A UAV's battery lies between two stops on a floor. A pad on each stop takes up the pack's tolerance, so that the pack neither rattles nor has to be forced in.

- Packs are 148 to 152 mm long and 88 wide, with a flat end face. The gap between pack and stop, at mid-height of the stop, is thus 2.3 to 4.3 mm on each side, and 3.3 with a pack of 150.
- The stop's face is 44 mm wide at its foot, 42.9 near the top, and ends 22 mm above the floor. A foot with a rounded corner fills the lowest 4.5 mm.
- Wanted push with a 150 mm pack: about 10 N.
- Packs are changed after every flight, from above.
- 1,200 a year.

The gap varies by 2 mm, so the pad must be clearly thicker than the widest gap and still squash into the narrowest. Soft foam 5 mm thick does that: it is squeezed by 0.7 mm with the shortest pack, by a third with a 150 mm pack, and by about half with the longest.

The pad measures 40 × 16 mm. That fits between the stop's rounded foot and its top edge, with 1.4 mm or more spare at each side. Over 6 cm² the wanted 10 N is a pressure of only 16 kPa, which calls for a soft grade.

I buy self-adhesive sheet and cut the pads with a steel-rule die, a cheap tool that cuts clean edges in soft foam. The 6 mm corner radii leave no sharp corner to peel when a pack slides past.

The model, in build123d:

```python
"""Stop pad."""

from build123d import *

PAD_CORNER = 6
STOP_PAD = (40, 16, 5)


def window(wide, high, radius=0):
    face = Face.make_rect(wide, high)
    return face.fillet_2d(radius, face.vertices()) if radius else face


outline = window(*STOP_PAD[:2], PAD_CORNER)
tabs = ()
holes = ()
thick = STOP_PAD[2]

face = outline if isinstance(outline, Face) else Face(Wire.make_polygon([(x, y, 0) for x, y in outline]))
face = face if face.normal_at().Z > 0 else -face
with BuildPart() as p:
    with BuildSketch():
        add(face)
        for wide, high, places in tabs:
            with Locations(*places):
                Rectangle(wide, high)
        for shape, places in holes:
            with Locations(*places):
                add(shape, mode=Mode.SUBTRACT)
    extrude(amount=thick, dir=(0, 0, 1))

result = p.part
```
